This is the fixed foot of a water cannon: it carries 32 L/s of site water at up to 1.6 MPa and holds the cannon against a 1.28 kN jet reaction acting 325 mm above its lower face. Below, it bolts to a DN100 PN16 flange (220 mm outside, 158 mm raised face, 100 mm bore, eight 18 mm holes on a 180 mm circle); above, at 82 mm, it is welded to a 304 tube of 100 mm outside and 89 mm inside diameter on the same axis. With angles counted from a line midway between two bolts, an R1/4 drain valve with 10 mm of thread sits at 180°, 56 mm up, and an M5 cable clip at 45° on the flange's edge; we need 300 a year.

Pressure and bending are mild here: at the weld the hoop stress is 1.6 × 44.5 / 5.5 = 13 MPa, and the jet adds about 9 MPa. Shape and waste decide the process. A solid 220 × 82 mm blank weighs 25 kg for a part of about 7 kg, so the base is sand cast in 304, which also welds to the tube above, then turned and drilled.

The flange is 21 mm thick plus its 2 mm raised face, and a hub tapers from 140 mm into the neck. Inside, the bore narrows from 100 to 80 mm. That leaves 11 mm of wall at the drain, enough for its 10 mm of thread. Above the drain the bore opens to 89 mm, so the weld end matches the tube's 5.5 mm wall. The clip's M5 hole is blind and lies between two bolt holes.

CAD program (OpenSCAD, mm):

```openscad
// Base.

$fn = 96;

eps = 0.01;

PITCH = 0.8;  // M5
CLEARANCE = 18;  // M16
DRILL_POINT = 140;
CASE_SCREW = 5;
CLIP_THREAD = [CASE_SCREW, 8];
// EN 1092-1 DN100 PN16
FLANGE_D = 220;
BOLT_CIRCLE = 180;
FLANGE_BOLTS = 8;
RAISED_FACE_D = 158;
RAISED_FACE = 2;
INLET_BORE = 100;
BOLT_START = 180 / FLANGE_BOLTS;
RISER_H = 150;
FLANGE_T = 18;
GASKET_T = 2;
VALVE_Z = RISER_H + FLANGE_T + RAISED_FACE + GASKET_T;
VALVE_LENGTH = 127;
BASE_Z = VALVE_Z + VALVE_LENGTH + GASKET_T;
BASE_FLANGE_T = 23;
BASE_HUB_D = 140;
BASE_HUB_H = 22;
NECK_D = 100;
DRAIN_Z = 56;
DRAIN_THREAD = 13.16;
DRAIN_PORT_L = 16;
BASE_CLIP_ANGLE = 45;
// the wall is thick round the drain's thread and thin at the weld
BASE_THROAT = 80;
NECK_BORE = 89;
PAN_Z = 418;
PAN_STUB = 35;

BASE_H = PAN_Z - PAN_STUB - BASE_Z;
BASE_RIM = [
    [RAISED_FACE_D, 0],
    [RAISED_FACE_D, RAISED_FACE],
    [FLANGE_D - 2, RAISED_FACE],
    [FLANGE_D, RAISED_FACE + 1],
    [FLANGE_D, BASE_FLANGE_T - 1],
    [FLANGE_D - 2, BASE_FLANGE_T],
    [BASE_HUB_D, BASE_FLANGE_T]
];
BASE_NECK = [
    [NECK_D + 8, BASE_FLANGE_T + BASE_HUB_H],
    [NECK_D + 3, BASE_FLANGE_T + BASE_HUB_H + 10],
    [NECK_D, BASE_H]
];
BASE_WELD_END = [
    [NECK_BORE, BASE_H],
    [NECK_BORE, BASE_H - 8],
    [BASE_THROAT, BASE_H - 17]
];
BASE_CONE = [
    [BASE_THROAT, BASE_FLANGE_T + BASE_HUB_H],
    [INLET_BORE, 10],
    [INLET_BORE, 0]
];

// A place on a wall whose z axis points outward.
module radial(angle, radius, z) {
    rotate([0, 0, angle])
        translate([radius, 0, z])
            rotate([0, 90, 0])
                children();
}

module half_section(outline) {
    polygon([for (p = outline) [p[0] / 2, p[1]]]);
}

// How deep the tap drill goes under a blind thread.
function core_depth(thread) = thread[1] + 3 * PITCH;

module blind_hole(diameter, depth) {
    rotate_extrude()
        half_section([
            [0, eps],
            [diameter, eps],
            [diameter, -depth],
            [0, -depth - diameter / 2 / tan(DRILL_POINT / 2)]
        ]);
}

module tapped_hole(thread) {
    size = thread[0];
    depth = thread[1];
    union() {
        blind_hole(size - PITCH, core_depth(thread));
        translate([0, 0, -depth])
            cylinder(d = size, h = depth + 2 * eps);
    }
}

difference() {
    rotate_extrude($fn = 360)
        half_section(concat(BASE_RIM, BASE_NECK, BASE_WELD_END, BASE_CONE));

    for (k = [0 : FLANGE_BOLTS - 1])
        rotate([0, 0, BOLT_START + 360 * k / FLANGE_BOLTS])
            translate([BOLT_CIRCLE / 2, 0, -eps])
                cylinder(d = CLEARANCE, h = BASE_FLANGE_T + 2 * eps);

    radial(180, NECK_D / 2 + 3, DRAIN_Z)
        translate([0, 0, -DRAIN_PORT_L])
            cylinder(d = DRAIN_THREAD, h = DRAIN_PORT_L);

    radial(BASE_CLIP_ANGLE, FLANGE_D / 2, (RAISED_FACE + BASE_FLANGE_T) / 2)
        tapped_hole(CLIP_THREAD);
}
```
